The owner of a toy aircraft takes its battery out through this door in the belly, with one hand and no tools. Datum: the hinge axis, across the front; distances aft, heights up, millimetres.
- Two fixed pins, 1.2 across, point inwards from lugs 22 apart and end 7 off centre.
- The frame's outer face is at height 1.3. Its opening starts 1.9 ahead of the axis, is 22 wide to 42.3 aft and 27 wide from 47.8, and ends at 56.3 on an edge 0.7 thick.
- Above the door: a 13 g cell from 2 to 40 aft, resting at height 2; a connector from 42.6 to 49 aft; and a circuit board from 57.3 aft, at height 8.7. Two ribs of the frame, 12 apart and 40.8 to 42 aft, end at height 2 and stop the door as it shuts.
- It swings open by at least 150°.
- It carries the cell in a 5 g landing, 0.64 N. Grass or ground dragging aft must not open it.
- A finger frees it with 6 N at most.
- 60,000 a year.

Door, hinge and catch are one nylon moulding, since nylon can flex at a latch thousands of times and still fill a 0.7 mm plate.

In front, two knuckles 3.5 mm wide turn on the pins, with 0.25 mm of play in the bore. Two ribs outside, 2 mm deep, carry the cell's load to the knuckles and to a cross rib at the latch.

The latch is a U-shaped spring, 12 mm wide with legs of 1.4 mm, which stands in the gap between connector and board. Folding the spring upwards gives it length without making the door longer. Its barb reaches 0.85 mm over the frame's edge. A tab hangs 3 mm below the door, and pushing it forward frees the barb. Ground and grass push it aft, which only presses the barb further on. I estimate 4.5 N to free it, still to be tested. That is for nylon that has taken up moisture from the air. Dry from the mould it is nearly twice as stiff and needs some 8 N, which is over the limit, so the doors must be conditioned before they are tested and packed.

CAD program (CadQuery, mm):

```python
"""Hatch: the door, which closes the tray, the frame in the belly.

y runs forward and z up, from an origin 0.8 behind the hinge axis and 1.3 above it, on the frame's outer face.
"""

import math
import cadquery as cq

WALL = 0.7  # of tray and hatch; they are nylon, as ABS doesn't fill so thin
TRAY_LENGTH = 101
APRON = 9
NECK_WIDTH, NECK_LENGTH, SHOULDER = 22, 41.5, 47
BAY_WIDTH = 27
BAY_LENGTH = 55.5
PIN_D = 1.2
KNUCKLE_R = 1.5
KNUCKLE_WIDTH = 3.5
HINGE_Y = 0.8
HINGE_Z = -1.3
HATCH_PLAY = 0.35
HATCH_GAP = 0.45
HATCH_RIB = 2
GATE_ROOM = 0.8  # beside the hatch's wide end, for what is left of its gate
LATCH_WIDTH, LATCH_HEIGHT, LATCH_WALL, LATCH_GAP, LATCH_DRAFT = 12, 10.5, 1.4, 1.8, 3  # about 4.5 N frees it, once the nylon is moist
LATCH_BARB = 0.85
LATCH_LIFT = 0.3
LATCH_CLEAR = 0.9
THUMB_TAB = 3


def tan(degrees):
    return math.tan(math.radians(degrees))


def tray_plan(grow, front):
    """Narrow round the cell, and wider for its plug and the receiver."""
    slant = 0.2 * grow
    half = [(NECK_WIDTH / 2 + grow, front), (NECK_WIDTH / 2 + grow, slant - NECK_LENGTH), (BAY_WIDTH / 2 + grow, slant - SHOULDER), (BAY_WIDTH / 2 + grow, -TRAY_LENGTH - grow)]
    return cq.Workplane().polyline(half[::-1] + [(-x, y) for x, y in half]).close()


def hinge_bore(d):
    return cq.Workplane("YZ").center(HINGE_Y, HINGE_Z).circle(d / 2).extrude(BAY_WIDTH, both=True)


HATCH_FRONT = HINGE_Y + KNUCKLE_R
HATCH_NECK, HATCH_WIDTH = NECK_WIDTH - 2 * HATCH_PLAY, BAY_WIDTH - 2 * GATE_ROOM
HATCH_BORE = PIN_D + 0.25
LATCH_REAR = LATCH_CLEAR - BAY_LENGTH
LATCH_MIDDLE = LATCH_REAR + LATCH_WALL + LATCH_GAP / 2
LATCH_FRONT = LATCH_REAR + 2 * LATCH_WALL + LATCH_GAP


def make_hatch():
    """A closed lid, hinged in front. Its U-spring latch is freed by pushing the tab forward, so that ground and air only press it home"""
    lean, barb, rib_x = 0.2, WALL + LATCH_LIFT, HATCH_NECK / 2 - 1
    bend, tip = LATCH_HEIGHT - LATCH_WALL - LATCH_GAP / 2, -BAY_LENGTH - LATCH_BARB
    from_rear = (True, False, False)

    outline = cq.Workplane(origin=(0, HATCH_GAP - BAY_LENGTH, 0)).box(
        HATCH_WIDTH, HATCH_FRONT + BAY_LENGTH - HATCH_GAP, WALL, centered=from_rear)
    notch = cq.Workplane(origin=(0, LATCH_FRONT - LATCH_WALL - 10, 0)).box(
        LATCH_WIDTH + 2.4, 10, WALL, centered=from_rear)
    plate = tray_plan(-HATCH_PLAY, APRON).extrude(WALL).intersect(outline).cut(notch)

    # Ribs carry the cell to the knuckles and to the latch in a hard landing
    ribs = (
        cq.Workplane(origin=(0, LATCH_FRONT, -HATCH_RIB))
        .pushPoints([(side * rib_x, 0) for side in (1, -1)])
        .box(WALL + 0.1, HINGE_Y - LATCH_FRONT, HATCH_RIB, centered=from_rear)
    )
    cross_rib = cq.Workplane(origin=(0, LATCH_FRONT - LATCH_WALL, -HATCH_RIB)).box(
        HATCH_WIDTH, LATCH_WALL, HATCH_RIB, centered=from_rear)

    knuckles = (
        cq.Workplane("YZ", origin=(HATCH_NECK / 2, 0, 0))
        .moveTo(HINGE_Y - KNUCKLE_R, HINGE_Z)
        .lineTo(HINGE_Y - KNUCKLE_R, 0)
        .lineTo(HATCH_FRONT, 0)
        .lineTo(HATCH_FRONT, HINGE_Z)
        .threePointArc((HINGE_Y, HINGE_Z - KNUCKLE_R), (HINGE_Y - KNUCKLE_R, HINGE_Z))
        .close()
        .extrude(-KNUCKLE_WIDTH)
        .mirror("YZ", union=True)
    )

    latch = (
        cq.Workplane("YZ")
        .moveTo(LATCH_REAR + lean, bend)
        .lineTo(LATCH_REAR + 0.1, barb + 4)
        .lineTo(tip, barb + 0.5)
        .lineTo(tip, barb)
        .lineTo(LATCH_REAR, barb)
        .lineTo(LATCH_REAR, -THUMB_TAB)
        .lineTo(LATCH_REAR + LATCH_WALL, -THUMB_TAB)
        .lineTo(LATCH_REAR + LATCH_WALL + lean, bend)
        .threePointArc((LATCH_MIDDLE, LATCH_HEIGHT - LATCH_WALL - lean), (LATCH_FRONT - LATCH_WALL - lean, bend))
        .lineTo(LATCH_FRONT - LATCH_WALL, 0)
        .lineTo(LATCH_FRONT, 0)
        .lineTo(LATCH_FRONT - lean, bend)
        .threePointArc((LATCH_MIDDLE, LATCH_HEIGHT - lean), (LATCH_REAR + lean, bend))
        .close()
        .extrude(LATCH_WIDTH / 2 + 1, both=True)
    )
    top = LATCH_WIDTH / 2 - (LATCH_HEIGHT - barb) * tan(LATCH_DRAFT)
    half = [(LATCH_WIDTH / 2, -THUMB_TAB - 1), (LATCH_WIDTH / 2, barb), (top, LATCH_HEIGHT)]
    drafted = (
        cq.Workplane("XZ")
        .polyline(half + [(-x, z) for x, z in half[::-1]])
        .close()
        .extrude(2 * BAY_LENGTH)
    )

    return (
        plate.union(ribs)
        .union(cross_rib)
        .union(knuckles)
        .cut(hinge_bore(HATCH_BORE))
        .union(latch.intersect(drafted))
    )


result = make_hatch()
```
